Under load, the forks of a pallet truck try to tear the front of its battery box downward. Design the cross member that carries this to the box's sides.

- It stands on the front edge of a 10 mm steel floor and spans the 744 mm between the sides.
- Four fork ribs end under that edge, 121 and 255 mm to each side of the middle. Each pulls down with about 11 kN at the full payload of 2,000 kg.
- The battery's front face is 12 mm behind the floor's front edge.
- Height free above the floor: 220 mm.
- All neighbours are weldable structural steel.
- Needed: 300 a year.

With 12 mm of depth but plenty of height, the answer is a plate on edge. Treated as resting freely on the box's sides, it sees its largest moment between the inner ribs: 11 kN x (117 + 251) mm = 4.05 kN m.

A plate 10 mm thick and 140 high has a section modulus of 10 x 140² / 6 = 32,700 mm³, so it reaches 124 MPa even without counting the floor welded under it. That is about a third of the yield strength of S355. The 10 mm also leaves 2 mm to the battery.

It is a laser-cut rectangle, 744 mm long, with one bevelled edge and no holes or bends, welded to the floor and at both ends.

The bevel is for the floor weld. The plate's front is flush with the floor's edge, so a fillet finds no corner there, and one behind it would run into the battery, 2 mm away. The lower front edge therefore has a bevel of 6 mm at 45 degrees, which is filled from the front, so that the plate keeps its full section. Even if only 40 mm of this seam carry each rib's 11 kN, that is 11,000 / (6 x 40) = 46 MPa.

The part in FreeCAD (millimetres):

```python
"""Floor beam. Stands on the floor's front edge, and takes the ribs' moment to the box's sides."""

import FreeCAD as App
import Part
from FreeCAD import Vector

FRAME_T = 8
BOX_X = 380
FLOOR_T = 10
FLOOR_BEAM_H = 140
FLOOR_BEVEL = 6  # for the weld to the floor, filled from the front

x0, x1 = FRAME_T - BOX_X, BOX_X - FRAME_T
profile = Part.makePolygon([
    Vector(x0, FLOOR_BEVEL, 0),
    Vector(x0, FLOOR_T, 0),
    Vector(x0, FLOOR_T, FLOOR_BEAM_H),
    Vector(x0, 0, FLOOR_BEAM_H),
    Vector(x0, 0, FLOOR_BEVEL),
    Vector(x0, FLOOR_BEVEL, 0),
])
beam = Part.Face(profile).extrude(Vector(x1 - x0, 0, 0))

result = beam
Part.show(result)
```
